A short shaft carries the drive of a walking toy to a crank at each end. All plastic parts on it but one gear must turn with it.

Datum: the shaft's middle; the same on both sides unless said (mm).

- Plastic bushes at 12.7 to 17 turn with the shaft and carry it.
- Cranks are pressed on from 17 outward, exactly half a turn apart. Their outer faces lie at 24.1 and must stay closed, at least 1.5 thick.
- A clutch from −12.7 to 0.9 must turn with the shaft.
- A gear from 0.9 to 7.1 has a round 3.55 mm bore and must turn and slide freely on it.
- Torque up to 105 mN m, all of it at one crank if a leg is held. The crank pin then pushes with 30 N in mid-swing and up to about 90 N near the end, 26 from the middle.
- All parts but the cranks slide on from the ends, without tools for alignment.
- 64 rpm, indoors; 100,000 a year.

Five parts must turn with this shaft and one must not. A plain hexagon over the full length does both: matching bores are driven by its flats, and the gear's round bore runs on its corners. A round shaft would need a flat or knurl at each driven part.

The gear's 3.55 mm bore sets the size. At 3 mm across flats the corners measure 3.46 mm. A hexagon also repeats after half a turn, so both cranks can sit exactly opposed on it. But it takes them at any sixth of a turn, so the press must hold them half a turn apart, by the flat on each crank's disc.

The 45 mm length fills the cranks and leaves 1.6 mm of closed floor in each.

Torsion is small: 105/5.1 = 21 MPa. Bending at the bush's end is at most 90 × 9 = 810 N mm, or about 290 MPa, which cold-formed bolt steel still bears.

The shaft is cut from wire, then pointed and pressed to a hexagon in one blow, with no machining. The 0.4 mm points lead the parts on. Nickel plating keeps rust off.

The part in OpenSCAD (millimetres):

```openscad
// Crankshaft.

$fn = 96;

LEAD_IN = 0.4;  // length of the point at each end
SHAFT_AF = 3;
SHAFT_L = 45;

module hexagon(across_flats) {
    rotate(30) circle(r = across_flats / sqrt(3), $fn = 6);
}

// A round just larger than the hexagon's corners, with a point at each end; it isn't the wire's size.
module crankshaft_profile() {
    r = SHAFT_AF / sqrt(3) + 0.01;
    point = SHAFT_AF / 2 - 0.2;
    end = SHAFT_L / 2;
    polygon([
        [0, -end], [point, -end], [r, LEAD_IN - end],
        [r, end - LEAD_IN], [point, end], [0, end]
    ]);
}

module shaft() {
    rotate([90, 0, 90])
        intersection() {
            rotate_extrude() crankshaft_profile();
            linear_extrude(height = 2 * SHAFT_L, center = true) hexagon(SHAFT_AF);
        }
}

shaft();
```
